Design the hinge-side upright of a steel door frame. Datum: floor level, at the edge of the door opening, on the frame's front.

The shut leaf is 44.5 thick, with its inner face 46.5 behind the front; the opposite upright has its stop at 49. Three hinges are centred 313, 1131 and 1949 up. Their plates are 114 high and 3.4 thick, come in round the front corner and reach 40 behind the front. They screw to reinforcing plates welded behind the upright, 190 x 32, whose seats lie 2 behind its back surface. The hinges must lie flush.

A matching top member has its underside 2134 up; the frame's outer corner is at 2185. Masonry begins 58 from the opening. M8 wall bolts go in 480, 1300 and 1780 up, 73 behind the front.

A 50 kg leaf pulls about 140 N sideways at the top hinge. Outdoors, sometimes packed with mortar; 5,000 a year.

Flush hinges settle the sheet: 1.5 mm plus the 2 mm step of the plates gives a seat 3.5 deep for a 3.4 hinge. Galvanised steel suits mortar and weather.

One roll-formed section does everything. A 51 face leaves 7 mm to the masonry. The rabbet is 49 deep, and the stop stands 16 proud. Behind it the section has a second rabbet of 40, for a total depth of 146, and 11 returns at the wall.

All openings are punched in the flat strip. The hinge mortises are 114.6 high, 0.3 more than the hinge at each end, and run out through the front bend, because the knuckles stand outside. The 9 mm bolt holes are in the stop's flat face, where the leaf does not cover them.

At the top the faces are mitred. Two tabs, 16 wide and 6 high, locate the top member while the corner is welded.

The model, in CadQuery:

```python
"""Hinge jamb. The origin is at floor level and the edge of the opening, but 2 behind the frame's front; y runs indoors, and the wall lies toward -x."""

import cadquery as cq

OPEN_H = 2134
FACE = 51
FRAME_T, FRAME_DEPTH, INSET = 1.5, 146, 2
RABBET, BACK_RABBET, STOP, RETURN = 49, 40, 16, 11  # double-rabbet profile
CORNER, FRAME_BACK, FRAME_MID, STOP_Y = 2 * FRAME_T, FRAME_DEPTH - INSET, FRAME_DEPTH / 2 - INSET, RABBET - INSET
TIGHT = 1.3  # centre-line radius of the frame's bends, in thicknesses
TAB_W = 16
TAB_H = 6
TAB_YS = (22, FRAME_BACK - 20)
ANCHOR_ZS = (480, 1300, 1780)
HINGE_ZS = [313 + 818 * i for i in range(3)]
HINGE_H = 114
HINGE_W = 57
PIN_Y = -19
MORTISE = 3.8
PLAY = 0.6  # in mortises and slots
CLEAR = {3: 3.4, 4: 4.5, 5: 5.5, 6: 6.6, 8: 9}  # clearance holes to ISO 273


def frame_block(side, height, inset, convex, reentrant):
    """Solid block within the frame's outline, inset from its skin; x runs from the rabbet into the wall."""
    back_stop = FRAME_BACK - BACK_RABBET
    near, far, stop = inset, FACE - inset, inset - STOP
    front, back = inset - INSET, FRAME_BACK - inset
    points = [(far, front), (near, front), (near, STOP_Y + inset), (stop, STOP_Y + inset),
              (stop, back_stop - inset), (near, back_stop - inset), (near, back), (far, back)]
    return (
        cq.Workplane("XY")
        .polyline([(side * x, y) for x, y in points])
        .close()
        .extrude(height)
        .edges("|Z exc (<X or >X or <Y or >Y)")
        .fillet(reentrant)
        .edges("|Z and (<X or >X or <Y or >Y)")
        .fillet(convex)
    )


def jamb(side):
    """Mitred faces, a stop that butts under the head's, two tabs, and holes in the soffit for the wall bolts."""
    soffit, top = FRAME_DEPTH - RABBET - BACK_RABBET, OPEN_H + FACE - CORNER
    mitre = [(-STOP, top), (-STOP, OPEN_H), (CORNER, OPEN_H), (CORNER, OPEN_H + CORNER), (FACE - CORNER, top)]
    inner_r, outer_r = (TIGHT - 0.5) * FRAME_T, (TIGHT + 0.5) * FRAME_T

    # bent sheet, open to the wall between its returns
    opening = cq.Workplane("XY", origin=(side * (FACE - FRAME_T / 2), FRAME_MID, 0)).box(
        2 * FRAME_T, FRAME_DEPTH - 2 * RETURN, top, centered=(True, True, False)
    )
    body = (
        frame_block(side, top, 0, outer_r, inner_r)
        .cut(frame_block(side, top, FRAME_T, inner_r, outer_r))
        .cut(opening)
    )

    corner = (
        cq.Workplane("XZ")
        .polyline([(side * x, z) for x, z in mitre])
        .close()
        .extrude(FRAME_DEPTH, both=True)
    )
    notch = cq.Workplane("XY", origin=(0, STOP_Y + soffit / 2, OPEN_H)).box(
        2 * STOP, soffit + 2 * CORNER, 2 * STOP
    )
    tabs = (
        cq.Workplane("XY", origin=(side * FRAME_T / 2, 0, OPEN_H))
        .pushPoints([(0, y) for y in TAB_YS])
        .box(FRAME_T, TAB_W, TAB_H, centered=(True, True, False))
    )
    anchors = (
        cq.Workplane("YZ")
        .pushPoints([(FRAME_MID, z) for z in ANCHOR_ZS])
        .circle(CLEAR[8] / 2)
        .extrude(2 * STOP, both=True)
    )
    return body.cut(corner).cut(notch).union(tabs).cut(anchors)


mortises = (
    cq.Workplane("XZ", origin=(0, PIN_Y, 0))
    .pushPoints([(0, z) for z in HINGE_ZS])
    .box(2 * MORTISE, HINGE_H + PLAY, 2 * HINGE_W + PLAY)
)

result = jamb(-1).cut(mortises)
```
